Rear half of a four-pole 250 A switch case. Datum: x across, y up from the middle, z forward from the mounting plate. Poles at x ±17.5 and ±52.5 mm.

- Four M4 mounting screws: x ±35, y ±69.5.
- Per pole, M8 nuts (13 across flats, 6.8 high) at y ±71, under copper at z 16; 8 N m. Bolts reach z 3.6.
- Line conductors, 26 wide, lie at z 3 near the middle and z 16 beyond y 46; one 2.9 screw each at y 55.
- Load conductors, 26 wide and 3 thick, come down from the front case half at y -54 and lie at z 16 beyond y -58.5.
- Rotor: radius 16.9, axis y 0, z 26; hubs of radius 7.5 in 2.8 wide grooves at x 0 and ±35; 420 N, mostly backward, shared by x 0 and 35.
- Open contact arms, 8 wide, stop at y -20, z 14.8, sloping 14° down outward.
- Lower arc chutes: 26.6 wide, y -25 to -49, from z 9.1.
- Front case half: six 3.5 screws, x 0 and ±35, y ±43.5.
- Terminal covers slide on from the front at both ends: dovetail catches at x 0 and ±35, 2.9 wide at y ±77.7 and 1.1 at y ±80.5; grooves 2.5 wide for the outer walls at x ±66.6, to y ±81.3.
- A rail adapter grips both sides at y 8.8 to 13, up to z 8.
- Arcs inside; 800 V between poles.

The base has to hold live copper, contain arcs and carry the rotor, so I press it in BMC, a glass-filled thermoset that does not soften beside hot terminals. Four chambers, 27.2 mm wide at the joint, leave 7.8 mm walls between poles. Tongues on those walls lengthen the path across the joint. Beside the terminals the walls rise to z 41, above the bolts.

Each nut sits in a hexagonal pocket 13.3 mm across flats, which takes the tightening torque; a round hole below it clears the bolt's end. Gas passes on both sides of these pedestals.

Webs stand in the rotor's grooves and carry its hubs; there they are 2.4 mm thick. Half of 420 N on a 2.4 x 15 mm seat is about 6 MPa. A sloped block in each chamber meets the open arm flat. Draft of 0.6° lets the deep core out.

CAD program (CadQuery, mm):

```python
"""Base."""

from math import cos, radians, sin, tan
import cadquery as cq

WIDTH = 140
HEIGHT = 160
HALF = WIDTH / 2
END = HEIGHT / 2
PITCH, DRAFT = 35, 0.6
POLES = [(k - 1.5) * PITCH for k in range(4)]
WALLS = [-PITCH, 0, PITCH]
FLOOR = 3
SPLIT = 26
CEILING = 43.4
CHAMBER, LAP = 13.6, 67.6  # half widths of a pole's chamber and of the wall behind the side seams
SIDE_END = 75
BAND = (3, 29)
SEAM = [(74.6, 57.5), (55, 57.5), (32, 36), (31.5, 31), (3, 31), (2.5, 27.5), (-8.5, 27.5), (-15.5, 41), (-74.8, 41)]
TONGUES = [(19, 39), (48, 65), (-39, -19), (-65, -48)]  # overlap of the pole walls
FIN_START, FIN_END, FIN_TOP = 64.4, 81.2, 41  # on both sides of each terminal the base's walls rise above the bolts
CASE_SCREWS = [(x, v) for x in WALLS for v in (-43.5, 43.5)]
MOUNTS = [(x, v) for x in (-PITCH, PITCH) for v in (-69.5, 69.5)]
MOUNT_HOLE = 4.5
DOVETAIL_V = 77.7
TERMINAL = 71
PAD = 19
BAR_T = 3
LINE_SCREW = 55
LOAD_DROP = 54
BRIDGE_H = 12
CLOSED = -10
OPENING = 28
WIPE = 4
CHUTE_V = 25
CHUTE_L = 24


def turned(x, y, angle):
    a = radians(angle)
    return cq.Vector(x * cos(a) - y * sin(a), x * sin(a) + y * cos(a))


ROTOR = cq.Vector(0, SPLIT)
SEAT_R = 17.15
HUB_R = 7.5
PILOT = 2.4


def block(x0, x1, y0, y1, z0, z1, r=0):
    """A moulded block that has these sizes at z0 and tapers toward z1."""
    outline = cq.Sketch().rect(x1 - x0, y1 - y0)
    if r:
        outline = outline.vertices().fillet(r).reset()
    part = cq.Workplane("XY").placeSketch(outline).extrude(abs(z1 - z0), taper=DRAFT)
    if z1 < z0:
        part = part.rotate((0, 0, 0), (0, 1, 0), 180)
    return part.translate(((x0 + x1) / 2, (y0 + y1) / 2, z0))


def peg(d, z0, z1):
    return cq.Workplane("XY", origin=(0, 0, z0)).circle(d / 2).extrude(z1 - z0)


def across(corners, x0, x1):
    """An outline in y and z, drawn out along x."""
    return cq.Workplane("YZ", origin=(x0, 0, 0)).polyline(corners).close().extrude(x1 - x0)


def turning(profile):
    return cq.Workplane("XZ").polyline(profile).close().revolve(360, (0, 0, 0), (0, 1, 0))


def core_pin(d, z0, z1):
    """A deep moulded hole that narrows from z0 to d at z1."""
    return turning([(0, z0), (d / 2 + abs(z1 - z0) * tan(radians(DRAFT)), z0), (d / 2, z1), (0, z1)])


def placed(part, points):
    """Copies of a part at these points."""
    return cq.Workplane("XY").pushPoints(points).eachpoint(lambda loc: part.val().moved(loc)).combine()


def each(part, xs):
    return placed(part, [(x, 0) for x in xs])


def both_ends(part):
    """A part and its copy, turned to the other end of the base."""
    return part.union(part.rotate((0, 0, 0), (0, 0, 1), 180))


def side_relief():
    """The sunk band, grooves and marks that run over the sides of base and housing."""
    low, high = BAND
    cuts = across([(33, 37.4), (37.5, 37.4), (59.5, 58), (55, 58)], HALF - 0.6, HALF + 1)
    for v0, v1, d0, d1, deep in [(low, high, -1, 77, 0.8), (low, low + 2, 45, 77, 1.5), (high - 1.5, high, 44, 77, 1.5), (high, high + 2.5, 31, 39, 0.8),
                                 (low, high, -1, 2.5, 1.5), (31, 63, -1, 3.5, 0.6), (-45, -24, -1, 7, 0.3), (72, 76, 68, 77, 1.5),
                                 (-33, -31, 13, 17, 0.3), (-46, -44, 48, 53, 0.3)]:
        cuts = cuts.union(across([(v0, d0), (v1, d0), (v1, d1), (v0, d1)], HALF - deep, HALF + 1))
    cuts = cuts.union(across([(31, 70), (34, 70), (38, 76), (35, 76)], HALF - 1.5, HALF + 1))
    return cuts.mirror("YZ", union=True)


def pole_room():
    """A pole's chamber, open at both ends."""
    pole = block(-CHAMBER, CHAMBER, -END - 30, END + 30, SPLIT, FLOOR)

    # pedestals with captive nuts; gas passes beside them
    pedestal = block(-11, 11, -12.4, 8.7, FLOOR, PAD - BAR_T, 1).translate((0, TERMINAL, 0))
    bolt = core_pin(8.6, PAD - BAR_T, FLOOR).translate((0, TERMINAL, 0))
    nuts = (
        cq.Workplane(cq.Plane((0, 0, PAD - BAR_T), (1, 0, 0), (0, 0, -1)))
        .pushPoints([(0, TERMINAL), (0, -TERMINAL)])
        .polygon(6, 2 * 6.65 / cos(radians(30)))
        .extrude(7, taper=DRAFT)
    )
    pole = pole.cut(both_ends(pedestal)).union(both_ends(bolt)).union(nuts)

    pole = pole.cut(block(-4, 4, -7, 4, FLOOR, PAD - BAR_T, 2).translate((0, LINE_SCREW, 0)))
    pole = pole.union(peg(PILOT, 8, PAD).translate((0, LINE_SCREW, 0)))

    # rails and ribs that seat the lower chute
    for v0, v1, top in [(-CHUTE_V - CHUTE_L - 1, -CHUTE_V + 1, 2 * SPLIT - CEILING),
                        (-CHUTE_V + 0.05, -CHUTE_V + 2.5, SPLIT),
                        (0.4 - LOAD_DROP + BAR_T / 2, -CHUTE_V - CHUTE_L - 0.05, SPLIT)]:
        pole = pole.cut(each(block(-2, 2, v0, v1, FLOOR, top), (-12.5, 12.5)))

    near, far = (ROTOR + turned(-r, -BRIDGE_H / 2, CLOSED + OPENING - WIPE) for r in (16, 24))  # the open bridge's stop
    stop = block(-9, 9, -23, -18, FLOOR, 18).intersect(
        across([(near.x, 0), (near.x, near.y), (far.x, far.y), (far.x, 0)], -10, 10)
    )
    return pole.cut(stop)


def base_room():
    """The four pole chambers, open at both ends, and the room between the side walls."""
    room = block(-LAP - 0.5, LAP + 0.5, -END - 30, END + 30, 58, SPLIT)
    room = room.union(each(pole_room(), POLES))
    for v0, v1 in TONGUES:
        room = room.cut(each(block(-1.2, 1.2, v0, v1, SPLIT, SPLIT + 5), WALLS))
    room = room.cut(each(block(-2, 2, 7.4, 14.4, FLOOR, 9.5), (-65, 65)))
    room = room.union(cq.Workplane("ZY", origin=(1.5 * PITCH, 0, SPLIT)).circle(SEAT_R).extrude(3 * PITCH))
    # webs that stand in the rotor's grooves and carry its hubs against the backward thrust
    room = room.cut(each(block(-1.35, 1.35, -SEAT_R - 1, SEAT_R + 1, FLOOR, SPLIT), WALLS))
    room = room.union(cq.Workplane("ZY", origin=(1.5 * PITCH, 0, SPLIT + 0.08)).circle(HUB_R + 0.12).extrude(3 * PITCH))
    room = room.cut(both_ends(outer_fins()))
    return room.union(placed(core_pin(2.7, SPLIT, 13.5), CASE_SCREWS))


def outer_fins():
    """The outer walls beside the terminals, which keep the case's seam away from them and end in the covers' grooves."""
    return (
        block(POLES[-1] + CHAMBER, LAP + 0.1, FIN_START, FIN_END, SPLIT, FIN_TOP)
        .union(block(LAP - 1, LAP + 1, FIN_START, SIDE_END - 0.2, SPLIT, FIN_TOP))
        .mirror("YZ", union=True)
    )


def dovetail(length, play=0):
    """The catch between a terminal cover and the end of a pole wall; it widens toward the front."""
    side = [(1.45 + play, DOVETAIL_V - play), (0.55 + play / 2, END + 0.5)]
    return (
        cq.Workplane("XY")
        .polyline(side + [(-x, v) for x, v in side[::-1]])
        .close()
        .offset2D(length * tan(radians(DRAFT)), "intersection")  # the wide front end
        .extrude(length, taper=DRAFT)
        .rotate((0, 0, 0), (0, 1, 0), 180)
        .translate((0, 0, length))
    )


def dovetail_groove():
    return dovetail(FIN_TOP + 5, 0.4)


def chute_fingers():
    """Ribs that keep every plate in, drawn at the upper chutes' mouths; the base turns them over to the lower chutes, where its own ribs run on past the seam."""
    finger = block(-1.25, 1.25, CHUTE_V - 2.25, CHUTE_V - 0.3, SPLIT, PAD + 1.5)
    return each(finger, [x + s * 12 for x in POLES for s in (-1, 1)])


base = across([(SIDE_END - 0.3, 0), (SIDE_END, SPLIT), *SEAM, (-SIDE_END, SPLIT), (0.3 - SIDE_END, 0)], -HALF, HALF)
base = base.union(block(-LAP - 0.1, LAP + 0.1, -END, END, SPLIT, 0))
base = base.union(each(block(-1.1, 1.1, -FIN_END, FIN_END, SPLIT, FLOOR), (1 - LAP, LAP - 1)))
base = base.union(both_ends(outer_fins()))
base = base.cut(base_room())
base = base.cut(side_relief())
base = base.cut(each(block(-5.2, 5.2, 8.8, 13, 0, 8), (-HALF, HALF)))  # notches for a rail adapter
base = base.union(chute_fingers().rotate((0, 0, SPLIT), (1, 0, SPLIT), 180))
wall_end = block(CHAMBER - PITCH / 2, PITCH / 2 - CHAMBER, FIN_START, END, SPLIT, FIN_TOP)
base = base.union(both_ends(each(wall_end, WALLS)))
base = base.cut(both_ends(each(dovetail_groove(), WALLS)))
base = base.cut(placed(core_pin(MOUNT_HOLE, 0, FIN_TOP), MOUNTS))

result = base
```
